The customer's trim router has to be held upright on the front of the tool carriage, and this is the part that holds it. 100 a year.

The carriage face is a flat upright plate, 76 mm wide and 78 high, with four M5 threads 20 mm each side of its middle, both across and up. The machine's stock corner brackets are 18 mm wide, with two 20 mm legs and a screw hole 10 mm along each. The router's barrel is straight, 69 to 71 mm in diameter, and slides in from above. Its axis should stay as near to the carriage as the fixing allows, because every millimetre adds load to small guide wheels. The cutter's tip is 100 mm below the middle of the grip.

A separate bar closes the front and presses the barrel back. It has two M5 screws, 37.5 mm each side of the middle, and needs the clamp's arms to end 28 mm in front of the barrel's axis, with an opening 58 mm wide. It never rests on them: it stands 4 mm off on a 71 mm barrel, and 1.8 mm off on one of 69.

The router weighs 2 kg. The cutter pushes up with 200 N or sideways with 100 N. Expect wood dust and frequent changes of router.

A fork with a 71.15 mm bore, milled from 6061-T6 plate and 20 mm thick, lets the bar push a smaller barrel to its back. A bore of just 71 mm would leave the largest barrel no play, so a 71 mm router might not slide in. Finished to 71.1 to 71.2 mm, the bore gives it 0.1 to 0.2 mm.

The carriage's threads lie 20 mm above and below the middle. Stock corner brackets with 20 mm legs reach them from the clamp's top and bottom faces, two on each. They also settle the axis. At 55 mm from the carriage, the barrel clears the bracket legs by about 1 mm; 2 mm closer and it would touch them. M5 threads run right through the body, 10 mm from its back, so brackets on both faces share them. Two spare threads sit further out.

The body is 90 mm wide, which leaves 9.4 mm of arm beside the bore and 16 mm at the tips, where the bar's screws go in. Those threads are 12 mm deep, in the front faces. Bore and outline come in one set-up, the second face in the next, and the arm threads in a third.

CAD program (build123d, mm):

```python
"""Router clamp. The bore is for a trim router of 69 to 71 mm. The taps in the arms are for the clamp bar.
Its back lies on the carriage at Y = 0 and its arms point to -Y. Z = 0 is its underside, 10 mm below the carriage's middle."""

from build123d import *

PITCH = 20
CORE_HOLE = 4.2
SLOTS = [(k - 1.5) * PITCH for k in range(4)]
TAP_RUNOUT = 2.5
M5 = 5
CLAMP_W, CLAMP_D, CLAMP_T, CLAMP_BORE, CLAMP_MOUTH, CLAMP_AXIS = 90, 83, 20, 71.15, 58, 55  # the finished bore is 71.1 to 71.2, so that a barrel of 71 slides in
CLAMP_BAR_X, CLAMP_BAR_DEPTH = 37.5, 12
CLAMP_BRACKET_TAPS = [(s * x, -PITCH / 2) for x in (PITCH, SLOTS[3]) for s in (-1, 1)]  # the outer two are spare
BELOW = (Align.CENTER, Align.CENTER, Align.MAX)


def blind_tap(depth):
    """An M5 thread into the present locations, with its core hole running on."""
    Cylinder(M5 / 2, depth, align=BELOW, mode=Mode.SUBTRACT)
    Cylinder(CORE_HOLE / 2, depth + TAP_RUNOUT, align=BELOW, mode=Mode.SUBTRACT)


with BuildPart() as part:
    with BuildSketch():
        Rectangle(CLAMP_W, CLAMP_D, align=(Align.CENTER, Align.MAX))
        with Locations((0, -CLAMP_AXIS)):
            Circle(CLAMP_BORE / 2, mode=Mode.SUBTRACT)
            Rectangle(CLAMP_MOUTH, CLAMP_D, align=(Align.CENTER, Align.MAX), mode=Mode.SUBTRACT)
        with Locations(*CLAMP_BRACKET_TAPS):
            Circle(M5 / 2, mode=Mode.SUBTRACT)
    extrude(amount=CLAMP_T)
    with Locations(*[Plane((x, -CLAMP_D, CLAMP_T / 2), z_dir=(0, -1, 0)) for x in (-CLAMP_BAR_X, CLAMP_BAR_X)]):
        blind_tap(CLAMP_BAR_DEPTH)

result = part.part
```
